A cam-driven rocker shakes the brush of a pool cleaner; this part carries the rocker and its return spring on the inside of a chassis wall. Datum: machine centre, x to the right as seen from outside the wall, y toward the wall, z from the floor.

The wall's inner face is at y = 143.0 to 143.4. Two 3.5 mm screws come through it at (x, z) = (33, 81) and (42, 45). The rocker lies between y = 131 and 139. Its hub, with a 6.2 mm bore at (21, 78), reaches to 0.4 mm from the wall. It swings about 2.3 degrees each way, 5.5 times a second.

The spring is 7 mm across and lies along x at y = 135, z = 44. It runs from the rocker at x = 15.5 to its seat at x = 34, pushing with 12 to 16 N.

Inboard, a motor housing ends at y = 127, with a 27 mm round boss at (0, 53.5) that reaches y = 128.5. Between z = 79.5 and 84 an ear, 11 mm wide, runs on from the housing's corner at (x, y) = (34, 110) to a chassis pillar at (53, 137). The pillar, below the ear, takes up x = 47 to 59 from y = 132 to the wall. The space is flooded with pool water. 20,000 a year.

The spring pushes all the time the machine exists, so creep and swelling matter more than strength. Glass-filled PBT resists both in water, and a two-plate mould makes the part without slides.

A 2.5 mm plate stands just inboard of the rocker, 0.3 mm clear, and still misses the motor housing. Its sloping edge passes the housing's ear by 0.5 mm. From it a 6 mm post runs through the rocker's hub and ends 0.2 mm short of the wall. Plate and wall together thus keep the rocker in place without a clip. A 2.4 mm hole down the post avoids a sink mark.

The spring sits in a pocket that is open toward the rocker, with 2.5 mm of plastic behind it. That wall is close beside the lower screw, so the 16 N goes almost straight into the chassis.

Two 7.5 mm bosses set the distance to the wall and take the screws from outside. Their lengths differ a little, because the wall slopes.

The model, in build123d:

```python
"""Rocker bracket, built with Y up and Z toward the wall: X, Y and Z here are x, z and y of the datum."""

import math
from build123d import *

DRAFT = 0.6
PILOT = 2.9
BOSS = 7.5
SIDE_Y = 147
DECK_Z = 92
TUB_WALL = 3.5
BRACKET_SCREWS = [(33, 81), (42, 45)]
CAM_IN = 131
CAM_OUT = 139
ROCKER_PIVOT = (21, 78)
SPRING_Z = 44
SPRING_SEAT = 34
CUT = Mode.SUBTRACT


def tan(angle):
    return math.tan(math.radians(angle))


def rect(x0, x1, y0, y1, z=0, r=0, plane=Plane.XY):
    with BuildSketch(plane.offset(z)) as sketch:
        with Locations(((x0 + x1) / 2, (y0 + y1) / 2)):
            RectangleRounded(x1 - x0, y1 - y0, r) if r else Rectangle(x1 - x0, y1 - y0)
    return sketch.sketch


def outline(points, z=0, r=0, plane=Plane.XY):
    with BuildSketch(plane.offset(z)) as sketch:
        Polygon(*points, align=None)
        if r:
            fillet(sketch.vertices(), r)
    return sketch.sketch


def peg(d, z0, z1, draft=DRAFT):
    """A round post or hole that is d across at z0 and narrows toward z1."""
    way, r = Plane((0, 0, z0), z_dir=(0, 0, z1 - z0)), d / 2
    return Solid.make_cone(r, r - abs(z1 - z0) * tan(draft), abs(z1 - z0), way) if draft else Solid.make_cylinder(r, abs(z1 - z0), way)


def slab(x0, x1, y0, y1, z0, z1, r=0, draft=DRAFT):
    """A block of that outline at z0, which narrows toward z1."""
    e = abs(z1 - z0) * tan(draft)
    if draft < 0:
        return slab(x0 + e, x1 - e, y0 + e, y1 - e, z1, z0, r and r - e, -draft)
    face = rect(x0, x1, y0, y1, z0, r and max(r, e + 0.2)).face()
    face = face if z1 > z0 else -face
    return Solid.extrude_taper(face, (0, 0, z1 - z0), draft) if draft else Solid.extrude(face, (0, 0, z1 - z0))


def tub_inside(z):
    """The inner face of the chassis's side wall at that height."""
    return SIDE_Y - TUB_WALL - (DECK_Z - z) * tan(DRAFT)


face = CAM_IN - 0.3
with BuildPart() as bracket:
    extrude(outline([(16, 84), (16, 66), (22, 36), (47, 36), (47, 52), (37.5, 87), (24, 87)], face - 2.5, 3), amount=2.5)
    with Locations(ROCKER_PIVOT):
        add(peg(6, face, tub_inside(ROCKER_PIVOT[1]) - 0.2))
        add(peg(2.4, SIDE_Y, face - 1), mode=CUT)
    add(slab(SPRING_SEAT - 7, SPRING_SEAT + 2.5, SPRING_Z - 6.2, SPRING_Z + 6.2, face, CAM_OUT + 2))
    add(slab(SPRING_SEAT - 9, SPRING_SEAT, SPRING_Z - 3.8, SPRING_Z + 3.8, face, CAM_OUT + 2, draft=-0.5), mode=CUT)
    for x, z in BRACKET_SCREWS:
        with Locations((x, z)):
            add(peg(BOSS, face, tub_inside(z - 4)))
            add(peg(PILOT, tub_inside(z + 4), face), mode=CUT)

result = bracket.part
```
